This swinging arm carries a warehouse robot's left drive wheel and rear castor. Datum: wheel axis at the gearbox's face; x rearward, y up, z outward; mm.
- Gearbox: pilot 60 × 3.5; four M8 on a 68 square, turned 15° clockwise seen from outside.
- Axle: two bearings 25 × 52 × 15, filling z 11 to 55 with a 14 spacer.
- Wheel: 200 diameter, z 40 to 80; catch its spray.
- Pivot: x 220, y -25; two bushes, 23 outside, flanges on faces at z 0 and 70. Posts beyond need a 56 circle.
- Castor: plate top at y 0, centred x 330, z 40; M8 on 80 (x) × 60 (z).
- Stops at x -142, z 40, round a 16 sleeve: a 34 buffer's top at y -43; a washer at y 7, with a 6 thick buffer to go on the arm. Swing ±2.1°.
- Loads: castor 4.6 kN, wheel half that; 95 N·m.
- 1,000 a year, plus 1,000 mirrored.

Bearing seat, pivot eye, castor pad and mudguard are spread over half a metre, which suits one sand casting in A356. Everything hangs on a web about 13 mm thick beside the gearbox.

A 72 mm boss rises from the web to z 60. It holds both bearings, with a groove for a retaining ring at z 55. Pilot and bearing seats share one axis, so gearbox and axle line up.

The mudguard is an arch of 112 mm radius. It clears the tyre by at least 3.7 mm, and its draft leaves about 5 mm of wall at the mouth. Behind it, two bands and a strut carry the tail to a 24 mm thick castor pad.

At the toe, the buffer's far edge lies 220 + 142 + 17 = 379 mm from the pivot. It moves 379 × tan 2.1° = 13.9 mm, which puts the toe's milled faces at y -29.1 and -12.9. A 20 mm hole lets the sleeve through.

Four 6.6 mm holes screw the casting to its fixture for machining from both sides.

The part in CadQuery (millimetres):

```python
"""Rocker left."""

import math
import cadquery as cq

CLEAR = {3: 3.4, 4: 4.5, 5: 5.5, 6: 6.6, 8: 9, 10: 11}  # clearance holes, ISO 273


def corners(across, along, x=0, y=0):
    return [(x + i * across / 2, y + j * along / 2) for i, j in ((1, 1), (-1, 1), (-1, -1), (1, -1))]


def level(z):
    return cq.Workplane("XY", origin=(0, 0, z))


def turned(*profile):
    """A solid of revolution about Z from (diameter, z) points."""
    return cq.Workplane("XZ").polyline([(d / 2, z) for d, z in profile]).close().revolve(360, (0, 0, 0), (0, 1, 0))


def holes(points, d, low, high):
    """Cylinders along Z, to be subtracted."""
    return level(low).pushPoints(points).circle(d / 2).extrude(high - low)


def cast_pocket(bay, top, floor):
    """The room that the sand leaves in a casting: it has the bay's outline at top, draft, and rounded corners."""
    return level(top).placeSketch(bay).extrude(floor - top, taper=1.5).faces("<Z").edges().fillet(3)


DECK_Z = 53
PILOT, PILOT_HIGH = 60, 3.5
GEARBOX_SCREWS = corners(68, 68)
TAIL_Y = 330
CASTER_PLATE = (80, 100)
CASTER_BOLTS = corners(60, 80)
WHEEL_D = 200
ROCKER_WIDE, MOTOR_TILT = CASTER_PLATE[0], 15
PIVOT_Y, PIVOT_Z, PIVOT_WIDE = 220, 75, 70
SWING = 2.1  # this lets any wheel follow a hump or a dip of 10
PIVOT, PIVOT_BOSS = (PIVOT_Y, PIVOT_Z - WHEEL_D / 2), 38
BUSH = 23
BUSH_WALL = 1.5
BUFFER_D = 34
BUFFER_BORE = 20
BUFFER = 6
BUFFER_SEAT = 2
BUFFER_Z, TOE_Y = DECK_Z - BUFFER_SEAT, -142
LIMIT_SLEEVE = (16, 9, 56)
TOE_TRAVEL = (PIVOT_Y - TOE_Y + BUFFER_D / 2) * math.tan(math.radians(SWING))
TOE_LOW, TOE_TOP = (BUFFER_Z + z - WHEEL_D / 2 for z in (BUFFER + TOE_TRAVEL, LIMIT_SLEEVE[2] - BUFFER - TOE_TRAVEL))
STOCK, DRAFT = 2, 1.2  # on castings
WEB, ARCH_R, ARCH_WALL, ARCH_WIDE, ARCH_LOW, STRUT_Y, SOLE, TAIL_PAD, SPOT_FACE = 12, 112, 7, 88, -60, 150, 38, 24, 16  # the arch is the wheel's mudguard
POST_ROOM, SIDE_MILL, TAIL_ROOT, TAIL_END = 56, 20, TAIL_Y - CASTER_PLATE[1] / 2, TAIL_Y + CASTER_PLATE[1] / 2


def sole_cut(x, y, side):
    """The cutter's way along a face for a buffer, which looks up (1) or down (-1)."""
    return [(x + way * SOLE / 2, y + side * SIDE_MILL / 2) for way in (-1, 1)]


def pad_cut(root, end, y):
    """The cutter's way round three sides of the pad for a caster."""
    low, high = y - SIDE_MILL / 2, y + TAIL_PAD + SIDE_MILL / 2
    return [(root - 2, low), (end + SIDE_MILL / 2, low), (end + SIDE_MILL / 2, high), (root, high)]


SIDE_CUTS = [sole_cut(TOE_Y, TOE_LOW, -1), sole_cut(TOE_Y, TOE_TOP, 1), pad_cut(TAIL_ROOT, TAIL_END, 0)]
WEB_BACK, GEARBOX_PAD, ROCKER_CLAMPS = 1, 116, [(-83, -35), (83, -35), (0, 90), (190, 10)]  # the cast back, its raised pad, and the holes that screw it to its fixture
TAIL_BOLTS = [(TAIL_Y + y, ROCKER_WIDE / 2 + x) for x, y in CASTER_BOLTS]
BEARING_D = 52
BEARING_W = 15
BEARING_AT = 11
BEARING_SPACER = (32, 26, 14)
BEARINGS_END = BEARING_AT + 2 * BEARING_W + BEARING_SPACER[2]
BOSS_D, BOSS_END, BOSS_BORE = 72, 60, 46
BORE_GROOVE = (55, 2.15)


def rocker_casting():
    """A web with the bearing boss, the arch over the wheel, and a tail of two bands and a strut."""
    toe, toe_low, toe_top = TOE_Y - SOLE / 2, TOE_LOW - 2 * STOCK, TOE_TOP + 2 * STOCK
    root, tip, top, floor = TAIL_ROOT, TAIL_END + 2 * STOCK, TAIL_PAD + 2 * STOCK, WEB + STOCK
    front_window = (
        cq.Sketch()
        .polygon([(70, 77), (70, -23), (STRUT_Y - 3, -23), (STRUT_Y - 3, 52), (70, 77)])
        .push([cq.Location(cq.Vector(0, 0, 0), cq.Vector(0, 0, 1), 180)])
        .circle(ARCH_R - STOCK, mode="s")
        .reset()
        .vertices()
        .fillet(5)
    )
    rear_window = (
        cq.Sketch()
        .polygon([(STRUT_Y + 3, 50), (STRUT_Y + 3, -23), (PIVOT_Y, -23), (root - 22, 17), (STRUT_Y + 3, 50)])
        .push([PIVOT])
        .circle(PIVOT_BOSS / 2 - 1, mode="s")
        .reset()
        .vertices()
        .fillet(5)
    )
    side = (
        cq.Sketch()
        .circle(ARCH_R)
        .push([(0, ARCH_LOW - ARCH_R / 2)])
        .rect(3 * ARCH_R, ARCH_R, mode="s")
        .reset()
        .polygon([(0, toe_top), (toe, toe_top), (toe, toe_low), (0, toe_low), (0, toe_top)])
        .polygon([(0, -32), (PIVOT_Y + 14, -34), (root - 12, -2 * STOCK), (tip, -2 * STOCK), (tip, top), (root - 10, top), (0, ARCH_R - 4), (0, -32)])
        .push([PIVOT])
        .circle(PIVOT_BOSS / 2)
        .reset()
        .clean()
        .vertices()
        .fillet(4)
    )
    casting = level(WEB_BACK).placeSketch(side).extrude(ARCH_WIDE - WEB_BACK, taper=DRAFT)
    # pads for the gearbox and the bush
    casting = casting.union(level(WEB_BACK).circle(GEARBOX_PAD / 2).extrude(-WEB_BACK, taper=50))
    casting = casting.union(level(WEB_BACK).center(*PIVOT).circle(PIVOT_BOSS / 2 - 1).extrude(-WEB_BACK, taper=50))
    for bay in (front_window, rear_window, cq.Sketch().circle(ARCH_R - ARCH_WALL)):
        casting = casting.cut(cast_pocket(bay, ARCH_WIDE, floor))
    # the tail is narrower than the arch
    casting = casting.cut(
        cq.Workplane("XZ")
        .polyline([(ARCH_R, ARCH_WIDE), (ARCH_R + 6, ROCKER_WIDE + STOCK), (tip, ROCKER_WIDE + STOCK), (tip, ARCH_WIDE)])
        .close()
        .extrude(ARCH_R, both=True)
    )
    return (
        casting.union(level(0).circle(BOSS_D / 2).extrude(BOSS_END + STOCK, taper=DRAFT))
        .edges()
        .filter(lambda e: e.geomType() == "CIRCLE" and e.IsClosed() and abs(e.Center().z - floor) < 0.1)
        .fillet(3)
    )


def pivot_eye():
    """The seats of two bushes and the room for a post at each end, about their middle."""
    half = [(BUSH, PIVOT_WIDE / 2 - BUSH_WALL), (BUSH + 2 * BUSH_WALL, PIVOT_WIDE / 2), (POST_ROOM, PIVOT_WIDE / 2), (POST_ROOM, PIVOT_WIDE), (0, PIVOT_WIDE)]
    return turned(*[(d, -z) for d, z in reversed(half)], *half)


def side_milled(body, ways):
    for way in ways:
        for (x0, y0), (x1, y1) in zip(way, way[1:]):
            length, angle = math.hypot(x1 - x0, y1 - y0), math.degrees(math.atan2(y1 - y0, x1 - x0))
            slot = level(0).center((x0 + x1) / 2, (y0 + y1) / 2).slot2D(length + SIDE_MILL, SIDE_MILL, angle)
            body = body.cut(slot.extrude(ARCH_WIDE))
    return body


groove_end = BEARINGS_END + BORE_GROOVE[1]
bore = turned((0, 0), (PILOT + 1, 0), (PILOT, 0.5), (PILOT, PILOT_HIGH + 0.5), (BOSS_BORE, PILOT_HIGH + 0.5), (BOSS_BORE, BEARING_AT), (BEARING_D, BEARING_AT),
              (BEARING_D, BEARINGS_END), (BORE_GROOVE[0], BEARINGS_END), (BORE_GROOVE[0], groove_end), (BEARING_D, groove_end),
              (BEARING_D, BOSS_END - 0.5), (BEARING_D + 1, BOSS_END), (BOSS_D, BOSS_END), (BOSS_D, ARCH_WIDE), (0, ARCH_WIDE))
eye = pivot_eye().translate((PIVOT[0], PIVOT[1], PIVOT_WIDE / 2))

part = rocker_casting().cut(bore).cut(eye)
part = part.cut(holes(GEARBOX_SCREWS, CLEAR[8], 0, WEB).rotate((0, 0, 0), (0, 0, 1), -MOTOR_TILT))
part = part.cut(holes(GEARBOX_SCREWS, SPOT_FACE, WEB, 2 * WEB).rotate((0, 0, 0), (0, 0, 1), -MOTOR_TILT))
part = part.cut(holes(ROCKER_CLAMPS, CLEAR[6], 0, 2 * WEB))
part = side_milled(part, SIDE_CUTS)
part = part.cut(cq.Workplane("XZ", origin=(TOE_Y, TOE_LOW, ROCKER_WIDE / 2)).circle(BUFFER_BORE / 2).extrude(TOE_LOW - TOE_TOP))
part = part.cut(cq.Workplane("XZ").pushPoints(TAIL_BOLTS).circle(CLEAR[8] / 2).extrude(-TAIL_PAD))

result = part
```
